Two upright feet clamp a wrapping robot's 2.5 m mast between them, and one of them also carries the lift gearmotor. One piece should serve on both sides, so 3,000 are needed a year. Datum: rear axle, x rearward, z up from the floor, in mm.

1. The foot stands on the chassis floor at z 41. A rear wall's front face is at x 157, up to z 338.
2. The mast's flat side runs from x −55 to 200 and takes M12 bolts at x −18 and 26, z 260 and 690. Above z 730 its face is covered.
3. The gearmotor has a 71.6 spigot at x 100, z 290, and 9 mm holes at x 65 and 135, z 238 and 370. It is fitted from outside; there is no room for nuts behind.
4. Worst load, at a hard stop with the carriage up: 400 N m fore and aft on each foot.
5. Indoors, 5 to 40 °C.

Since the moment acts in the plane of the foot, a flat plate standing on edge is stiff enough without folds. It is laser-cut from 8 mm S235 and welded to the floor and the rear wall.

The weakest section runs through the gearmotor's 72 mm hole. Its modulus is about 30,000 mm³, so 400 N m gives 13 MPa. Strength therefore does not set the thickness. The four M8 threads do: with no room for nuts they are tapped in the plate, and 8 mm gives an engagement equal to their diameter.

The bolt rows are 430 mm apart, so each takes 400 / 0.43 = 930 N. Their holes are 13.5 mm. The plate ends at z 720, below the covered face. Both feet get the gearmotor's holes, which keeps them one piece. Above z 430 the rear edge steps in to x 140.

CAD program (CadQuery, mm):

```python
"""Mast foot, drawn lying flat: x is the brief's x, y is the brief's z, and the thickness runs along z from 0."""

import cadquery as cq

CLEAR = {3: 3.4, 4: 4.5, 5: 5.5, 6: 6.6, 8: 9, 10: 11, 12: 13.5}  # ISO 273 clearance holes
EDGE_BREAK = 0.3  # on the cut edges of sheets and tubes that are too large to tumble
MAST_FRONT = -55
FLOOR_Z = 35
FLOOR_T = 6
CHASSIS_REAR = 163
WALL_T = 6
FLOOR_TOP = FLOOR_Z + FLOOR_T
FOOT_T = 8
FOOT_TOP = 720
FOOT_REAR = 140
MAST_BOLTS_X = (-18, 26)
MAST_BOLTS_Z = (260, 690)
LIFT_X = 100
LIFT_Z = 290
LIFT_HOLE = 72
LIFT_BOLTS = [(-35, -52), (35, -52), (-35, 80), (35, 80)]

rear = CHASSIS_REAR - WALL_T
foot = (
    cq.Workplane("XY")
    .polyline([
        (MAST_FRONT, FLOOR_TOP),
        (rear, FLOOR_TOP),
        (rear, 400),
        (FOOT_REAR, 430),
        (FOOT_REAR, FOOT_TOP),
        (MAST_FRONT, FOOT_TOP),
    ])
    .close()
    .extrude(FOOT_T)
    .edges("|Z and (not >Y) and (not <Y)").fillet(20)
    .edges("|Z and >Y").fillet(10)
    .faces("|Z").edges().chamfer(EDGE_BREAK)
)

foot = (
    foot.faces(">Z").workplane(origin=(0, 0, 0))
    .pushPoints([(x, z) for x in MAST_BOLTS_X for z in MAST_BOLTS_Z])
    .hole(CLEAR[12])
    .pushPoints([(LIFT_X, LIFT_Z)])
    .hole(LIFT_HOLE)
    .pushPoints([(LIFT_X + x, LIFT_Z + z) for x, z in LIFT_BOLTS])
    .hole(8)
)

result = foot
```
